Housing for the upper half of a robot's outer arm. Datum: the seam, z = 0; elbow axis x = 0, tool shaft x = 250.

- The frame's rim is an oval about 400 mm long: 64.2 mm radius round x = -34, 53.2 mm round x = 250. It stands out 1.2 mm beyond the cover all round. Four M4 threads lie at (44, ±56) and (210, ±49.5).
- Inside: a 60 mm square motor to z = 111 at x = 177, a 40 mm square one to z = 109 at x = 67, and a 95 mm round plate about the shaft to z = 22.
- The shaft slides up through the top, with a 36 mm collar that travels down to z = 52. The head of the collar's clamp screw stands out to a radius of 19.1 mm.
- A 122 x 54 mm connector panel, centred at x = 133, z = 168, tilts 15° down to the front. Two M4 screws hold it 55.5 mm each side of its centre, and are undone often. Its parts need a 98 x 46 mm window.
- A cable bar hangs at z = 153 from two screws at x = 50, y = ±29.

It is the robot's visible face and swings fast, so keep it light. Dry factory. 1,500 yearly.

Light, visible and full of details, this part suits injection moulded ABS in its final colour. A thermoformed shell would be cheaper to tool but could not form the cable bar's bosses.

The wall is 3 mm. Its sides lean about 2° for release, the screw channels 1°. The roof is crowned, highest behind the panel and sloping to the nose. A raised seat carries the tilted panel round its window.

Round the shaft stands a chimney up to z = 145. Its 41 mm hole passes the 36 mm collar with 2.5 mm all round, and the head of the collar's clamp screw with 1.4 mm.

The cover screws sit at the bottom of four upright channels in the sides. Short M4 screws reach the frame there, and a driver comes in straight from above. The channels also stiffen the long walls.

The panel is removed often, so its screws go into brass inserts. Their slanting holes are drilled after moulding, which saves slides in the tool. Inside corners have a radius of half the wall, and the bosses' roots a quarter, to lower stress and help the plastic flow.

The cable bar's bosses are only 10 mm long and 5.8 mm thick, with their holes cored up to the roof. Their walls, 1.7 to 1.9 mm thick, are about 60% of the roof's, to keep sink marks off the visible face. Bosses that reached down to the bar would be 25 mm long and about 7 mm thick. Solid above 9 mm holes, they would leave sink marks on the 3 mm roof. Coring them all the way would take a 2.3 mm pin 25 mm long, which would bend, and leave walls still too thick. The bar's designer is asked for round spacers, 15 mm long and 6 mm across, and for 2.9 x 25 mm screws. These keep the 3 mm bar at z = 153, and reach 7 mm into the bosses.

The part in FreeCAD (millimetres):

```python
"""Top cover."""

import math

import FreeCAD as App
import Part
from FreeCAD import Vector

UP = Vector(0, 0, 1)
DOWN = Vector(0, 0, -1)
CLEARANCE = {3: 3.4, 4: 4.5, 5: 5.5, 6: 6.6, 8: 8.4}


def slope(angle):
    return math.tan(math.radians(angle))


OUTER_LENGTH = 250
GUIDE_DRAFT = 0.6
TAIL_X, TAIL_R, NOSE_R, FLANK_R = -34, 63, 52, 3000
COVER_SCREWS = [(x, side * y) for x, y in ((44, 56), (210, 49.5)) for side in (-1, 1)]
COVER_WALL, COVER_DRAFT, COVER_LEAN, COVER_EDGE, COVER_TOP, CROWN_R = 3, 2, 17, 8, 210, 400
ROOF = [(-100, 112), (-78, 144), (-48, 167), (-12, 181), (22, 185), (60, 181), (120, 168), (180, 151), (205, 139), (228, 121), (255, 110), (306, 97)]
COVER_COVE = COVER_WALL / 2  # radius of its inside corners
CHIMNEY_R, CHIMNEY_TOP, CHIMNEY_BORE = 24.5, 145, 41
CHANNELS = [(44, 64, 13), (210, 55.5, 11)]  # x, y and radius of the screw channels
PANEL_X, PANEL_Z, PANEL_TILT = 133, 168, 15
PANEL_SEAT = (132, 62)
PANEL_WINDOW = (98, 46)
PANEL_SCREW_X = 55.5
PANEL = App.Placement(Vector(PANEL_X, 0, PANEL_Z), App.Rotation(Vector(0, 1, 0), PANEL_TILT))
INSERT_D, INSERT_LENGTH, INSERT_BOSS_R, INSERT_BOSS = 5, 6, 6, 7  # M4 heat-set inserts: the connector panel comes off from outside
PANEL_HOLES = [PANEL.multVec(Vector(x, 0, 0)) for x in (-PANEL_SCREW_X, PANEL_SCREW_X)]
HANGER_X = 50
HANGER_Z = 153
HANGER_BOSS_Z = HANGER_Z + 15  # spacers fill the gap down to the bar, so that the holes' core pins stay short
HANGER_SCREW_Y = 29
HANGER_BOSS_D = 5.8  # leaves walls of about 60% of the roof's, against sink marks
HANGER_HOLES = [Vector(HANGER_X, y, HANGER_BOSS_Z) for y in (-HANGER_SCREW_Y, HANGER_SCREW_Y)]
HANGER_HOLE_D, HANGER_HOLE_DEPTH = 2.3, 12  # for thread-forming screws; the roof's inner face ends them about 10 deep


def middle(edge):
    """The point halfway along an edge."""
    return edge.discretize(Number=3)[1]


def creases(part, hollow):
    """The edges at which two of a part's faces meet in a hollow corner, or in a standing one."""
    found = []
    for edge in part.Edges:
        if edge.Degenerated:
            continue
        p = middle(edge)
        n = [face.normalAt(*face.Surface.parameter(p)) for face in part.ancestorsOfType(edge, Part.Face)]
        if n[0].getAngle(n[-1]) > math.radians(15):
            if part.isInside(p + (n[0] - n[-1]).normalize() * 0.05, 1e-6, True) == hollow:
                found.append(edge)
    return found


def rounded_rectangle(length, width, radius, z=0.0):
    """A wire round the z axis."""
    x, y = length / 2 - radius, width / 2 - radius
    corners = ((x, y, 0), (-x, y, 90), (-x, -y, 180), (x, -y, 270))
    arcs = [Part.makeCircle(radius, Vector(cx, cy, z), UP, start, start + 90) for cx, cy, start in corners]
    edges = []
    for i, arc in enumerate(arcs):
        edges += [Part.makeLine(arcs[i - 1].Vertexes[-1].Point, arc.Vertexes[0].Point), arc]
    return Part.Wire(edges)


def spline(points, ways):
    curve = Part.BSplineCurve()
    curve.interpolate(Points=points, InitialTangent=ways[0], FinalTangent=ways[1])
    return curve.toShape()


def plan(inset=0.0, z=0.0, lean=0.0):
    """The outer arm's outline from above: a round tail and nose, joined by slightly convex flanks."""
    tail = TAIL_X + lean
    a, b, d = FLANK_R - TAIL_R, FLANK_R - NOSE_R, OUTER_LENGTH - tail
    along = (a * a - b * b + d * d) / (2 * d)
    centre = Vector(tail + along, -math.sqrt(a * a - along * along), z)
    left = [centre + (Vector(x, 0, z) - centre).normalize() * (FLANK_R - inset) for x in (tail, OUTER_LENGTH / 2, OUTER_LENGTH)]
    right = [Vector(p.x, -p.y, z) for p in left]
    ways = [UP.cross(p - centre) for p in (left[2], left[0])]
    flanks = spline(left[::-1], ways), spline(right, [Vector(-v.x, v.y, 0) for v in ways[::-1]])
    ends = (Part.Arc(left[0], Vector(tail - TAIL_R + inset, 0, z), right[0]).toShape(),
            Part.Arc(right[2], Vector(OUTER_LENGTH + NOSE_R - inset, 0, z), left[2]).toShape())
    return Part.Wire([flanks[0], ends[0], flanks[1], ends[1]])


def roof(wall):
    """All that lies under the cover's crowned top, or a wall's thickness below it."""
    ridge, half = Part.BSplineCurve(), TAIL_R + 7
    ridge.interpolate([Vector(x, 0, z) for x, z in ROOF])
    length = ridge.length()
    drop = CROWN_R - math.sqrt(CROWN_R ** 2 - half ** 2)
    sections = []
    for k in range(25):
        p, way = ridge.getD1(ridge.parameterAtDistance(length * k / 24, ridge.FirstParameter))
        way.normalize()
        p = p + Vector(way.z, 0, -way.x) * wall
        left, right = Vector(p.x, half, p.z - drop), Vector(p.x, -half, p.z - drop)
        feet = Vector(p.x, half, -20), Vector(p.x, -half, -20)
        sections.append(Part.Wire([
            Part.Arc(right, p, left).toShape(),
            Part.makeLine(left, feet[0]),
            Part.makeLine(feet[0], feet[1]),
            Part.makeLine(feet[1], right),
        ]))
    return Part.makeLoft(sections, True, False, False, 8)


def hood(wall):
    """The top cover as a solid; with a wall, the room inside it."""
    solid = Part.makeLoft([plan(wall), plan(wall + COVER_TOP * slope(COVER_DRAFT), COVER_TOP, COVER_LEAN)], True, True)
    solid = solid.common(roof(wall))
    solid = solid.makeFillet(COVER_EDGE - wall, [e for e in solid.Edges if e.BoundBox.ZMin > 50])

    r = CHIMNEY_R - wall
    solid = solid.fuse(Part.makeCone(r + 50 * slope(COVER_DRAFT), r, 50, Vector(OUTER_LENGTH, 0, CHIMNEY_TOP - wall - 50)))

    length, width, r = PANEL_SEAT[0] - 1.5 * wall, PANEL_SEAT[1] - 1.5 * wall, 8 - wall
    spread = 22 * slope(PANEL_TILT + 3)
    seat = Part.makeLoft([
        rounded_rectangle(length, width, r, -wall),
        rounded_rectangle(length + 2 * spread, width + 2 * spread, r + spread, -wall - 22),
    ], True, True)
    solid = solid.fuse(seat.transformed(PANEL.toMatrix()))

    for x, y, r in CHANNELS:
        for side in (-1, 1):
            circles = [Part.Wire(Part.makeCircle(r + wall + z * slope(1), Vector(x, side * y, COVER_WALL - 2 * wall + z))) for z in range(0, COVER_TOP + 1, 15)]
            channel = Part.makeLoft(circles, True, False, False, 8)
            solid = solid.cut(channel.rotated(Vector(x, side * y, 0), UP, side * 90))  # its seam lies outside the cover

    solid = solid.makeFillet(COVER_COVE, [e for e in creases(solid, hollow=not wall) if middle(e).z > COVER_COVE])
    if wall:  # the wall keeps its thickness round the feet of the chimney and the panel's seat
        solid = solid.makeFillet(COVER_COVE + wall, creases(solid, hollow=True))
    return solid


def cover_room():
    """The mould's core: the room inside the cover, and what forms its openings."""
    room = hood(COVER_WALL)
    room = room.cut([
        Part.makeCone(INSERT_BOSS_R, INSERT_BOSS_R + 0.2, INSERT_BOSS, p - Vector(INSERT_LENGTH * slope(PANEL_TILT) / 2, 0, INSERT_BOSS))
        for p in PANEL_HOLES
    ])

    # the cable bar's bosses
    height = COVER_TOP - HANGER_BOSS_Z
    bosses = []
    for p in HANGER_HOLES:
        boss = Part.makeCone(HANGER_BOSS_D / 2, HANGER_BOSS_D / 2 + height * slope(GUIDE_DRAFT), height, p)
        bosses.append(boss.cut(Part.makeCone(HANGER_HOLE_D / 2 + 0.1, HANGER_HOLE_D / 2 - 0.1, HANGER_HOLE_DEPTH, p)))
    room = room.cut(bosses)
    roots = [e for e in creases(room, hollow=False) if middle(e).z > COVER_COVE and e.Length > HANGER_BOSS_D * math.pi / 2]
    room = room.makeFillet(COVER_COVE / 2, roots)  # the bosses' roots

    bore = Part.makeCylinder(CHIMNEY_BORE / 2, 10, Vector(OUTER_LENGTH, 0, CHIMNEY_TOP - 10))
    screws = [Part.makeCylinder(CLEARANCE[4] / 2, COVER_WALL, Vector(x, y, 0)) for x, y in COVER_SCREWS]
    window = Part.Face(rounded_rectangle(*PANEL_WINDOW, 3)).transformed(PANEL.toMatrix()).extrude(DOWN * 10)
    return room.fuse([bore, *screws, window])


cover = hood(0).cut(cover_room())
inward = PANEL.Rotation.multVec(DOWN)
cover = cover.cut([Part.makeCylinder(INSERT_D / 2, INSERT_BOSS + 2, p, inward) for p in PANEL_HOLES])

result = cover
Part.show(result)
```
